We need a pin that carries two needle rollers at the tip of a breaker's opening latch. The rollers let the latch slip off the trip shaft with little effort. It's one per breaker, 1,000 a year.

The latch is 7.94 mm thick with a 7 mm hole. On each side of it runs a roller 16 mm across and 7.8 mm wide, with a 7 mm bore and no inner ring, so its needles run straight on your pin. Each needs 0.15 mm of play on either face, and must not come off.

The rollers bear on a round collar of the trip shaft. When that shaft turns, they drop past a flat cut in the collar. The flat reaches only 16 mm to each side of the latch's middle, and everything on the pin has to go through with them, staying inside the rollers' outline.

Load on the pair is 1.2 kN in service and an estimated 4.6 kN at the peak of a fault. Grease, indoors.

Since the rollers have no inner ring, the pin is their race. It is turned from 16MnCr5, case-hardened for the needles with a tough core for the shock, and ground to 6.99 mm.

At a fault's peak each roller carries 2.3 kN, centred 4.05 mm outside the latch's face. That bends the pin with 9.3 N m, or about 278 MPa.

A head holds one roller and a clip in a 5 mm groove the other. They stand 24.14 mm apart: the latch, two rollers and four gaps of 0.15 mm. The head is 12 mm across, well inside the 16 mm rollers, so it can't touch the collar. It is only 2 mm thick, and the far end stops 2.5 mm beyond the clip's inner face. The pin then reaches 14.1 mm to one side and 14.6 mm to the other, within the 16 mm of the flat.

A small round undercut beneath the head relieves the corner that would otherwise be sharp when the pin is quenched.

The model, in build123d:

```python
"""Latch pin."""

from build123d import *

CAM_T = 7.94
FLOAT = 0.15
BREAK = 0.3
RELIEF = 0.5
ZERO = Vector(0, 0)
LINK_X = CAM_T / 2 + FLOAT
LATCH_ROLLER, SMALL_CLIP = (7, 16, 7.8), (5, 11, 0.7)  # track roller RSTO5 and clip DIN 6799 5: bore, outside, width
LATCH_RACE_D = LATCH_ROLLER[0] - 0.01
LATCH_GRIP = 2 * (LINK_X + LATCH_ROLLER[2] + FLOAT)


def level(z=0):
    return Plane.XY.offset(z)


def discs(plane, d, *centres):
    with BuildSketch(plane) as sketch:
        with Locations(*(centres or [ZERO])):
            Circle(d / 2)
    return sketch.sketch


def outline(plane, *corners):
    """A polygon; a third number rounds that corner."""
    corners = [Vector(corner) for corner in corners]
    points = [Vector(corner.X, corner.Y) for corner in corners]
    anticlockwise = sum(a.cross(b).Z for a, b in zip(points, points[1:] + points[:1])) > 0
    with BuildSketch(plane) as sketch:
        Polygon(*(points if anticlockwise else points[::-1]), align=None)
        for point, corner in zip(points, corners):
            if corner.Z:
                fillet(sketch.vertices().sort_by_distance(point)[0], corner.Z)
    return sketch.sketch


def relieve(head_x, d, way):
    """The round undercut beneath a head; the shank runs that way from it."""
    revolve(discs(level(), 2 * RELIEF, (head_x + way * RELIEF, d / 2)), Axis.X, mode=Mode.SUBTRACT)


def lathe(start, *steps, bore=0, axis=Axis.X):
    """Round work from start along the axis, by steps of (diameter, where it ends); both ends are chamfered."""
    points = [(at, d / 2) for (d, end), begin in zip(steps, [start, *(end for _, end in steps)]) for at in (begin, end)]
    (a, ra), (b, rb), r = points[0], points[-1], bore / 2
    inside = [(b, r + BREAK), (b - BREAK, r), (a + BREAK, r), (a, r + BREAK)] if bore else [(b, 0), (a, 0)]
    plane = Plane(ZERO, x_dir=axis.direction, z_dir=(1, 0, 0) if axis.direction.Z else (0, 0, 1))
    revolve(outline(plane, (a, ra - BREAK), (a + BREAK, ra), *points[1:-1], (b - BREAK, rb), (b, rb - BREAK), *inside), axis)


def round_piece(start, *steps, bore=0, axis=Axis.X):
    with BuildPart() as part:
        lathe(start, *steps, bore=bore, axis=axis)
    return part.part


def latch_pin_blank():
    (groove, _, wide), half = SMALL_CLIP, LATCH_GRIP / 2
    return round_piece(-half - 2, (12, -half), (LATCH_RACE_D, half), (groove, half + wide + 0.05), (LATCH_RACE_D, half + 2.5))


with BuildPart() as part:
    add(latch_pin_blank())
    relieve(-LATCH_GRIP / 2, LATCH_RACE_D, 1)

result = part.part
```
